Housing of a glue valve on a robot's wrist. Origin: centre of its top face, z up, x toward the hose.

- Top: air cylinder, 54.5 mm square, M5 screws at (±19, ±19).
- Axis: 6 mm needle; return spring, 24 mm across, from z = 0 to -42 on a 4 mm collar; rod seal 6 x 14 x 5; guide bush 22 x 10.
- Bottom, z = -116: valve seat, thread M16 x 1.5, 15 long, on a copper ring.
- Hose: M16 x 1.5, 18 long, at z = -84.
- Back, x = -30: M6 screws at y = ±18 and 6 mm dowels at y = 0, both at z = -30 and -104.

Glue is at 40 bar and 60 °C, held by a screw-in heater (M12, 10 mm sheath, 50 long) and a sensor (M6). Leaked glue must not reach the cylinder. 100 a year.

The block has to spread heat, so it is 6061 aluminium, milled from 60 mm square bar, 116 mm long. Flat sides suit the cylinder, the hose and the mounting plate.

The axis is bored in steps from above: 26 mm for the spring down to z = -49, 22 mm for the bush with a circlip groove over it, then 14 mm for the seal. From below, a 14.5 mm chamber meets the hose's port. The seal goes in lips first, and these are 14.6 mm across when free, 0.6 mm wider than the bore. A sharp mouth could cut them, so it has a 0.5 mm chamfer, 15 mm across at the top.

The heater's hole runs across the block, 17 mm behind the axis and level with the port, where glue comes in warm from its heated hose. The wall to the chamber is 4.6 mm; 40 bar makes 4 x 14.5 / (2 x 4.6) = 6 MPa there. The sensor sits lower, near the outlet.

A 4 mm weep hole leaves the spring's room just above the bush. Glue that passes the seal shows there before it can climb to the cylinder.

The model, in build123d:

```python
"""Valve body."""

import math
from dataclasses import dataclass
from functools import cache
from build123d import *

@dataclass(frozen=True)
class Facing:
    """A milled face or pocket: all metal inside the outline goes, from the plane up to `high`; a round boss of diameter `keep` stays."""
    plane: Plane
    outline: list  # circles (x, y, r), anticlockwise, with a band stretched round them
    high: float = 10
    keep: float = 0


@dataclass(frozen=True)
class Seat:
    """A bored seat under the plane, with a lead-in chamfer."""
    plane: Plane
    d: float
    depth: float
    cored: float = 0
    lead: float = 0.5


@dataclass(frozen=True)
class PinSlot:
    """A short slot under the plane, whose flanks fit a dowel."""
    plane: Plane
    outline: list
    depth: float


@dataclass(frozen=True)
class Undercut:
    """A ring cut from the side, under the plane: a circlip groove, or the back of a flange."""
    plane: Plane
    inner: float
    outer: float
    width: float
    inside: bool = False


@dataclass(frozen=True)
class Track:
    """A curved groove about the plane's origin, between two radii and `half` degrees each way: all metal in it goes, from the plane up to `high`."""
    plane: Plane
    inner: float
    outer: float
    half: float
    high: float
    corner: float = 0


@dataclass(frozen=True)
class Splined:
    """The spline on a shaft's end, along z."""
    start: float
    end: float


@dataclass(frozen=True)
class Holes:
    """Drilled, countersunk, tapped or reamed holes under the plane; `sunk` is a counterbore's diameter and depth."""
    plane: Plane
    points: list
    d: float
    depth: float
    kind: str = "drill"
    blind: bool = False
    sunk: tuple = (0, 0)


def polar(r, angle):
    return r * math.cos(math.radians(angle)), r * math.sin(math.radians(angle))


def corners(x, y):
    return [(x, y), (-x, y), (-x, -y), (x, -y)]


def disc(d, x=0.0, y=0.0):
    return [(x, y, d / 2)]


def oblong(w, h, r):
    return [(x, y, r) for x, y in corners(w / 2 - r, h / 2 - r)]


def up(x, y, z, turn=0.0):
    return Plane((x, y, z), (*polar(1, turn), 0), (0, 0, 1))


def down(x, y, z):
    return Plane((x, y, z), (1, 0, 0), (0, 0, -1))


def far(x, y, z):
    return Plane((x, y, z), (1, 0, 0), (0, -1, 0))


def front(x, y, z):
    return Plane((x, y, z), (0, 1, 0), (1, 0, 0))


def rear(x, y, z):
    return Plane((x, y, z), (0, -1, 0), (-1, 0, 0))


def tapped(plane, points, d, depth):
    return Holes(plane, points, d, depth, "tap", blind=True)


def reamed(plane, points, d, depth):
    return Holes(plane, points, d, depth, "ream", blind=True)


PITCH = {3: 0.5, 4: 0.7, 5: 0.8, 6: 1, 8: 1.25, 10: 1.5, 12: 1.75, 16: 1.5, 20: 2.5}  # M16 is the fine thread of ports and sockets
CLEAR = {3: 3.4, 4: 4.5, 5: 5.5, 6: 6.6, 8: 9, 10: 11, 12: 13.5, 20: 22}  # ISO 273 medium
CORE = {3: 2.5, 4: 3.3, 5: 4.2, 6: 5, 8: 6.8, 10: 8.5, 12: 10.2, 16: 14.5, 20: 17.5}
SINK = {5: 11.2, 8: 17.9}  # ISO 10642
CENTRE = [(0, 0)]
SPLINE_D = 12
SPLINE_MODULE = 0.4
SPLINE_TEETH = 27
SPLINE_ANGLE = 25
SPLINE_TIP = round(SPLINE_MODULE * (SPLINE_TEETH + 2), 1)
SPLINE_ROOT = round(SPLINE_MODULE * (SPLINE_TEETH - 2.5), 1)
CLIPS = {22: (23, 1, 2.5), 35: (37, 1.5, 3.4), 47: (49.5, 1.75, 4.4), 62: (65, 2, 5.5)}  # DIN 472 by bore: groove, thickness, breadth


def clip_groove(shoulder, bore):
    """The groove of a circlip that lies on the plane."""
    groove, thick, _ = CLIPS[bore]
    return Undercut(shoulder.offset(thick + 0.1), bore, groove, thick + 0.1, inside=True)


END_PLAY = 0.1
HEAD_PIN = (6, 20, 8)
VALVE_W = 60
VALVE_H = 116
VALVE_ROWS = (-30, -104)
VALVE_HOLES, VALVE_PINS = [(y, z) for y in (-18, 18) for z in VALVE_ROWS], [(0, z) for z in VALVE_ROWS]
VALVE = oblong(VALVE_W, VALVE_W, 6)
CYLINDER_HOLES = corners(19, 19)
SPRING_ROOM = (26, 49)
NEEDLE_D = 6
ROD_SEAL = (14, 6)
GLUE_Z = -72
INLET_Z = -84
INLET_THREAD = 18
NOZZLE_THREAD = 15
GLAND_D = 22
GLAND_H = 10
GLAND_Z = -63
WEEP_Z = -46
HEATER = (12, 10, 10, 50, 17)
SENSOR = (6, 8, 4, 11, 10)
HEATER_SEAT, SENSOR_SEAT = far(-17, -VALVE_W / 2, INLET_Z), far(16, -VALVE_W / 2, -104)
VALVE_BACK = rear(-VALVE_W / 2, 0, 0)
VALVE_CUTS = [
    Holes(up(0, 0, 0), CENTRE, 12, -GLAND_Z, sunk=SPRING_ROOM),
    Seat(up(0, 0, -SPRING_ROOM[1]), GLAND_D, -GLAND_Z - SPRING_ROOM[1], 12, 0),
    Seat(up(0, 0, GLAND_Z), *ROD_SEAL, 12),  # the lead-in is wider than the seal's free lips, which go in first
    Holes(up(0, 0, GLAND_Z), CENTRE, NEEDLE_D + 0.5, GLAND_Z - GLUE_Z + 2),
    clip_groove(up(0, 0, GLAND_Z + GLAND_H + END_PLAY), GLAND_D),
    tapped(up(0, 0, 0), CYLINDER_HOLES, 5, 13),
    Holes(down(0, 0, -VALVE_H), CENTRE, 16, NOZZLE_THREAD + 2, "tap", blind=True, sunk=(CORE[16], VALVE_H + GLUE_Z)),
    Holes(front(VALVE_W / 2, 0, WEEP_Z), CENTRE, 4, VALVE_W / 2 - 10),  # glue that passes the seal shows here, and stays out of the cylinder
    Holes(front(VALVE_W / 2, 0, INLET_Z), CENTRE, 10, VALVE_W / 2 - 2),
    tapped(front(VALVE_W / 2, 0, INLET_Z), CENTRE, 16, INLET_THREAD + 1),
    tapped(VALVE_BACK, VALVE_HOLES, 6, 15),
    reamed(VALVE_BACK, VALVE_PINS, HEAD_PIN[0], HEAD_PIN[2]),
    Holes(HEATER_SEAT, CENTRE, CORE[HEATER[0]], HEATER[3] + 1, blind=True),
    *(tapped(seat, CENTRE, probe[0], probe[1] + 2 * PITCH[probe[0]]) for seat, probe in ((HEATER_SEAT, HEATER), (SENSOR_SEAT, SENSOR))),
]


def hull(outline):
    """A sketch of the band that is stretched round the circles."""
    with BuildSketch() as sketch:
        if len(outline) == 1:
            with Locations(outline[0][:2]):
                Circle(outline[0][2])
        else:
            with BuildLine():
                for (x, y, r), (start, sweep), (nx, ny, nr) in zip(outline, wraps(outline), outline[1:] + outline[:1]):
                    CenterArc((x, y), r, start, sweep)
                    Line(Vector(x, y) + polar(r, start + sweep), Vector(nx, ny) + polar(nr, start + sweep))
            make_face()
    return sketch.sketch


def wraps(outline):
    """Where the band meets each circle, and how far it wraps it, in degrees."""
    normals = [math.degrees(math.atan2(b[1] - a[1], b[0] - a[0]) - math.acos((a[2] - b[2]) / math.dist(a[:2], b[:2]))) for a, b in zip(outline, outline[1:] + outline[:1])]
    return [(before, (after - before) % 360) for before, after in zip(normals[-1:] + normals, normals)]


def sector(r, start, sweep):
    with BuildSketch() as sketch:
        with BuildLine():
            arc = CenterArc((0, 0), r, start, sweep)
            Polyline(arc @ 1, (0, 0), arc @ 0)
        make_face()
    return sketch.sketch


def bow(inner, outer, half, corner=0.0):
    """A piece of a ring, `half` degrees each way from +x."""
    with BuildSketch() as sketch:
        add(sector(outer, -half, 2 * half))
        Circle(inner, mode=Mode.SUBTRACT)
        if corner:
            fillet(sketch.vertices(), corner)
    return sketch.sketch


@cache
def spline_section(root, tip, play=0.0):
    """Involute teeth between two diameters, one of them at +x."""
    pitch, angle, roll = SPLINE_MODULE * SPLINE_TEETH, math.radians(SPLINE_ANGLE), lambda a: math.tan(a) - a
    thick = SPLINE_MODULE * math.pi / 2 + play
    at = lambda d, k, side: polar(d / 2, 360 * k / SPLINE_TEETH + side * math.degrees(thick / pitch + roll(angle) - roll(math.acos(pitch * math.cos(angle) / d))))
    with BuildSketch() as sketch:
        with BuildLine():
            for k in range(SPLINE_TEETH):
                for side in (-1, 1):
                    ThreePointArc(*[at(d, k, side) for d in (root, (root + tip) / 2, tip)])
                RadiusArc(at(tip, k, -1), at(tip, k, 1), -tip / 2)
                RadiusArc(at(root, k, 1), at(root, k + 1, -1), -root / 2)
        make_face()
    return sketch.sketch


def pad(plane, outline, amount, taper=0.0, mode=Mode.ADD):
    extrude(plane * hull(outline), amount=abs(amount), dir=plane.z_dir * math.copysign(1, amount), taper=taper, mode=mode)


def cut(plane, outline, amount):
    pad(plane, outline, amount, mode=Mode.SUBTRACT)


def turn(profile, plane=Plane.XY, mode=Mode.ADD, blend=0.0):
    """Revolves a closed profile of (diameter, z) about the plane's normal."""
    with BuildSketch(Plane(plane.origin, plane.x_dir, -plane.y_dir)) as sketch:
        with BuildLine():
            Polyline([(d / 2, z) for d, z in profile], close=True)
        make_face()
        if blend:
            fillet([v for v in sketch.vertices() if v.X > 0], blend)
    revolve(sketch.sketch, Axis(plane.origin, plane.z_dir), mode=mode)


def solid(profile):
    return [(0, profile[0][1]), *profile, (0, profile[-1][1])]


def sleeve(outer, inner, z0, z1):
    return [(inner, z0), (outer, z0), (outer, z1), (inner, z1)]


def drilled(holes):
    """Diameter and depth of the drill."""
    if holes.kind == "tap":
        return CORE[holes.d], holes.depth + holes.blind * 2 * PITCH[holes.d]
    if holes.kind == "sink":
        return CLEAR[holes.d], holes.depth
    return (round(holes.d) - 0.2, holes.depth + holes.blind) if holes.kind == "ream" else (holes.d, holes.depth)


def machine(cuts):
    under = (Align.CENTER, Align.CENTER, Align.MAX)
    for c in cuts:
        if isinstance(c, Facing) and c.keep:
            turn(sleeve(2 * c.outline[0][2], c.keep, 0, c.high), c.plane, Mode.SUBTRACT)
        elif isinstance(c, Facing):
            cut(c.plane, c.outline, c.high)
        elif isinstance(c, Seat):
            turn(solid([(c.d, -c.depth), *([(c.d, -c.lead)] if c.lead else []), (c.d + 2 * c.lead, 0)]), c.plane, Mode.SUBTRACT)
        elif isinstance(c, PinSlot):
            cut(c.plane, c.outline, -c.depth)
        elif isinstance(c, Undercut):
            turn(sleeve(c.outer, c.inner - c.inside, -c.width, 0), c.plane, Mode.SUBTRACT)
        elif isinstance(c, Track):
            extrude(c.plane * bow(c.inner, c.outer, c.half, c.corner), c.high, mode=Mode.SUBTRACT)
        elif isinstance(c, Splined):
            extrude(up(0, 0, c.start) * (hull(disc(SPLINE_D + 1)) - spline_section(SPLINE_ROOT, SPLINE_TIP + 0.1)), c.end - c.start, dir=(0, 0, 1), mode=Mode.SUBTRACT)
        elif c.kind == "sink":
            for p in c.points:
                turn(solid([(CLEAR[c.d], -c.depth), (CLEAR[c.d], (CLEAR[c.d] - SINK[c.d]) / 2), (SINK[c.d] + 2, 1)]), Plane(c.plane.location * Pos(*p)), Mode.SUBTRACT)
        else:
            with Locations(*[c.plane.location * Pos(x, y) for x, y in c.points]):
                for d, depth in dict.fromkeys([(c.d, c.depth), *([drilled(c)] if c.blind else []), *([c.sunk] if c.sunk[0] else [])]):
                    Cylinder(d / 2, depth, align=under, mode=Mode.SUBTRACT)


with BuildPart() as part:
    pad(Plane.XY, VALVE, -VALVE_H)
    machine(VALVE_CUTS)

result = part.part
```
